- Holds a 7 kV terminal clear of earth and forms part of an ion pump's vacuum wall: air outside, vacuum inside.
- Positions run outward along the axis from the earthed cup's rim.
- Earthed cup: Kovar, 16 mm bore, 0.5 mm wall, open toward the insulator, rim at 0.
- Live cup: Kovar, 13 mm bore, 0.5 mm wall, 8 mm deep, rim at 32 mm and facing back. The insulator must hold the two rims at this distance.
- Both joints are vacuum tight and need a gap of about 0.03 mm a side.
- A 6 mm live pin, held by the live cup, runs through on the axis and must not touch.
- Surface path in air between the cups: at least 40 mm.
- An earthed tube of 34 mm bore surrounds it.
- Load: the atmosphere on the live cup, 0.1 N/mm² x 154 mm² = 15 N. The plug's side loads are carried elsewhere.
- Bake at 250 °C; 400 pieces a year.

Holding 7 kV and a vacuum through a 250 °C bake calls for a ceramic that can be brazed. Alumina does this, pressed as a plain blank, turned to shape while still unfired, because a press die could not release the flutes, and then fired.

The body is 19 mm across and 32 mm long between two shoulders. The cups stop on these, which sets their distance. A 4 mm band beyond each shoulder enters its cup. The bands are ground to 15.94 and 12.94 mm, because fired ceramic alone would not hold a 0.03 mm braze gap, and then metallised for the braze.

A plain body would give only about 35 mm of surface path. Five round flutes, 2 mm deep at 6 mm pitch, bring it to about 44 mm: 31 round the flutes, 12 on the lands and 3.5 on the shoulders, less 3 for the rounded edges. Those edges have a 0.8 mm radius. Under the flutes the wall is still 3 mm.

The 9 mm bore leaves 1.5 mm round the pin, so only the live cup locates it.

The part in build123d (millimetres):

```python
"""Insulator. The cups stop on its shoulders. stock: left on the two braze bands for grinding.

z = 0 is the end inside the earthed cup; that cup's rim, the brief's 0, lies at z = 4.
"""

from build123d import *

BRAZE_PLAY = 0.06
CUP_BORE = 16
CAP_SEAT = 13
CERAMIC_D, CERAMIC_BORE, CERAMIC_L, BAND_L = 19, 9, 40, 4
FLUTES, FLUTE_PITCH, FLUTE_R = 5, 6, 2  # creepage grooves
UP = (Align.CENTER, Align.CENTER, Align.MIN)
DOWN = (Align.CENTER, Align.CENTER, Align.MAX)
stock = 0

with BuildPart() as p:
    Cylinder((CUP_BORE - BRAZE_PLAY) / 2 + stock, BAND_L, align=UP)
    with Locations((0, 0, BAND_L)):
        Cylinder(CERAMIC_D / 2, CERAMIC_L - 2 * BAND_L, align=UP)
    with Locations((0, 0, CERAMIC_L)):
        Cylinder((CAP_SEAT - BRAZE_PLAY) / 2 + stock, BAND_L, align=DOWN)
    with BuildSketch(Plane.XZ), Locations((CERAMIC_D / 2, CERAMIC_L / 2)), GridLocations(0, FLUTE_PITCH, 1, FLUTES):
        Circle(FLUTE_R)
    revolve(axis=Axis.Z, mode=Mode.SUBTRACT)
    fillet(p.edges().filter_by(GeomType.CIRCLE).group_by(SortBy.RADIUS)[-1], 0.8)
    Hole(CERAMIC_BORE / 2)

result = p.part
```
